A setter adjusts a benchtop crimping press by turning a screwed head in the ram's foot, and this piece then keeps the head from creeping during 1,000 strokes an hour, while the thread alone bears the 20 kN. It presses a plain upright shank of 19.96 mm, on the ram's axis, back into a half-round seat in the ram, and has a pocket 44.4 mm wide, 19.2 high (upper corners rounded 5 mm) and 20 deep, from the ram's front face to that axis; in the pocket's back are two M6 threads, 15 mm to either side of the axis, 10 above the foot and 15 deep. It rides up and down 30 mm with the ram, indoors, and 600 are needed a year.

Only friction on the plain shank is wanted here, so that the thread is never squeezed. The clamp is a saddle milled from C45, 44 mm wide and 19 high, which leaves 0.2 mm round it in the pocket.

Its hollow has the shank's own diameter, 19.96 mm, and so bears along the whole arc instead of on a line. It is bored as a full hole in a larger block, which is then cut open. The saddle stops 1 mm short of the pocket's back. If it touched there, the two M6 screws would press it against the ram and leave the shank loose.

The screw heads sink 6 mm, their own height, and lie flush with the ram's front. Under them 13 mm of steel remains, and 10 mm stands in front of the hollow.

CAD program (build123d, mm):

```python
"""Ram clamp. It stands short of the ram, so that its screws squeeze the ram head's plain shank."""

from build123d import *

RUN = 0.04  # play of a ground sliding face
CLEAR = {3: 3.4, 4: 4.5, 5: 5.5, 6: 6.6, 8: 9, 10: 11}
COUNTERBORE = {3: 6, 4: 7.5, 5: 9.5, 6: 10.5}
HEAD_FRONT = -20
SHANK_D = 20
CLAMP_W, CLAMP_H, CLAMP_ROUND, CLAMP_SCREWS, CLAMP_SINK = 44, 19, 5, [(-15, 10), (15, 10)], 6
CLAMP_GAP = 1
X, Y, Z = (1, 0, 0), (0, 1, 0), (0, 0, 1)
CUT = Mode.SUBTRACT


def mirrored(half):
    """A whole outline from its right half."""
    return [*half, *[(-p[0], *p[1:]) for p in reversed(half) if p[0]]]


def pad(sketch, axis, span, mode=Mode.ADD):
    """Extrudes a sketch over a span of an axis."""
    plane = {X: Plane.YZ.offset(min(span)), Y: Plane.XZ.offset(-min(span)), Z: Plane.XY.offset(min(span))}[axis]
    extrude(plane * sketch, abs(span[1] - span[0]), dir=axis, mode=mode)


def outline(corners):
    """A polygon; a corner's third number is its radius."""
    with BuildSketch() as sketch:
        with BuildLine():
            Polyline([c[:2] for c in corners], close=True)
        make_face()
        for u, v, radius in (c for c in corners if len(c) == 3):
            fillet(sketch.vertices().sort_by_distance((u, v, 0))[0], radius)
    return sketch.sketch


def circles(d, places=((0, 0),)):
    with BuildSketch() as sketch:
        with Locations(*places):
            Circle(d / 2)
    return sketch.sketch


def drill(d, axis, span, places=((0, 0),)):
    pad(circles(d, places), axis, span, CUT)


def counterbore(size, axis, span, places, deep):
    """Clearance holes over a span, with the heads sunk at its start."""
    drill(CLEAR[size], axis, span, places)
    drill(COUNTERBORE[size], axis, (span[0], span[0] + (deep if span[1] > span[0] else -deep)), places)


with BuildPart() as clamp:
    pad(outline(mirrored([(CLAMP_W / 2, 0), (CLAMP_W / 2, CLAMP_H, CLAMP_ROUND)])), Y, (HEAD_FRONT, -CLAMP_GAP))
    drill(SHANK_D - RUN, Z, (0, CLAMP_H))
    counterbore(6, Y, (HEAD_FRONT, 0), CLAMP_SCREWS, CLAMP_SINK)

result = clamp.part
```
